Design the hub of a warehouse robot's drive wheel; 2,000 a year. It carries a moulded-on tyre 200 mm across and 50 mm wide. Datum is the face of the gearbox's output flange, where the tyre's inner edge also lies. The flange is 63 mm across, with a 31.5 mm centring bore 6 mm deep, seven M6 threads on a 50 mm circle and a 6 mm locating hole in the eighth place. Four screw heads of 10 mm diameter stand round it on an 80 mm circle and reach 1 mm past the datum. The wheel carries 1.7 kN and up to 100 Nm, both ways. It is changed on site from outside, and can slide out only 10 mm before it must be lifted away.

The hub is a dished wheel: a boss on the flange, an 8 mm web and a rim for the tyre. At 2,000 a year I cast it in ductile iron, which takes knocks, and turn the rim and the boss. The mould parts in the middle of the web, and the boss and rim have 3° of draft.

The rim is 176 mm across, which leaves 12 mm of tyre. The web starts 17 mm from the datum, so the gearbox's screw heads stand free in the dish.

A spigot 4 mm long centres the wheel and comes free within the 10 mm it can slide. Seven M6 screws go in from outside. At about 13 kN each, with a friction of 0.12 at 25 mm, they hold 270 Nm against 100. The eighth place has a blind reamed hole for a pin that only clocks the wheel. Six 25 mm holes in the web save about 0.17 kg.

The part in FreeCAD (millimetres):

```python
"""Wheel hub. Screwed to the gearbox's flange from outside. To change the wheel, its spigot is slid out of the flange's bore and the wheel is lifted away."""

import FreeCAD as App
import Part
from FreeCAD import Vector
from math import cos, radians, sin, tan


def polar(r, angle):
    return r * cos(radians(angle)), r * sin(radians(angle))


def bolt_circle(d, count, start=0):
    return [polar(d / 2, start + 360 * k / count) for k in range(count)]


CLEAR = {3: 3.4, 4: 4.5, 5: 5.5, 6: 6.6, 8: 9, 10: 11}
LEAD = 0.5  # lead-in chamfers
DIAMOND_SHANK_L = 8
WHEEL_W = 50
WHEEL_Y = 350
HUB_R = 88
WHEEL_PCD = 50
WHEEL_SPIGOT = (31.5, 4)
WEB_Y = 304
WHEEL_BOX_REACH = 21
WHEEL_DOWEL, *WHEEL_BOLTS = bolt_circle(WHEEL_PCD, 8)
HUB_WEB, HUB_BOSS_R, HUB_RIM_R, HUB_BORE = (17, 25), 33, 81, 23
HUB_BOSS = (WEB_Y + WHEEL_BOX_REACH - WHEEL_Y + WHEEL_W / 2, 30)


def round_bars(d, z0, z1, at):
    return [Part.makeCylinder(d / 2, z1 - z0, Vector(x, y, z0)) for x, y in at]


def turned(profile):
    """A profile of (radius, z) revolved about z."""
    points = [Vector(r, 0, z) for r, z in profile]
    half = Part.Face(Part.makePolygon(points + points[:1]))
    return half.revolve(Vector(0, 0, 0), Vector(0, 0, 1), 360)


def spigot_profile():
    r, end = WHEEL_SPIGOT[0] / 2 - 0.02, HUB_BOSS[0] - WHEEL_SPIGOT[1]
    return [(HUB_BORE / 2, end), (r - LEAD, end), (r, end + LEAD), (r, HUB_BOSS[0])]


def dish(web, boss, rim):
    lean = tan(radians(3))
    return [(HUB_BOSS_R - abs(boss - web) * lean, boss), (HUB_BOSS_R, web), (HUB_RIM_R, web),
            (HUB_RIM_R + abs(rim - web) * lean, rim), (HUB_R, rim)]


hub = turned([*spigot_profile(), *dish(HUB_WEB[0], HUB_BOSS[0], 0),
              *dish(HUB_WEB[1], HUB_BOSS[1], WHEEL_W)[::-1], (HUB_BORE / 2, HUB_BOSS[1])])

# the corners where the web meets the boss and the rim
corners = [e for e in hub.Edges if isinstance(e.Curve, Part.Circle) and round(e.CenterOfMass.z, 3) in HUB_WEB]
hub = hub.makeFillet(3, corners)

holes = round_bars(25, HUB_WEB[0] - 1, HUB_WEB[1] + 1, bolt_circle(114, 6, 30))
holes += round_bars(CLEAR[6], HUB_BOSS[0] - 1, HUB_BOSS[1] + 1, WHEEL_BOLTS)
holes += round_bars(6, HUB_BOSS[0] - 1, HUB_BOSS[0] + DIAMOND_SHANK_L, [WHEEL_DOWEL])

result = hub.cut(holes)
Part.show(result)
```
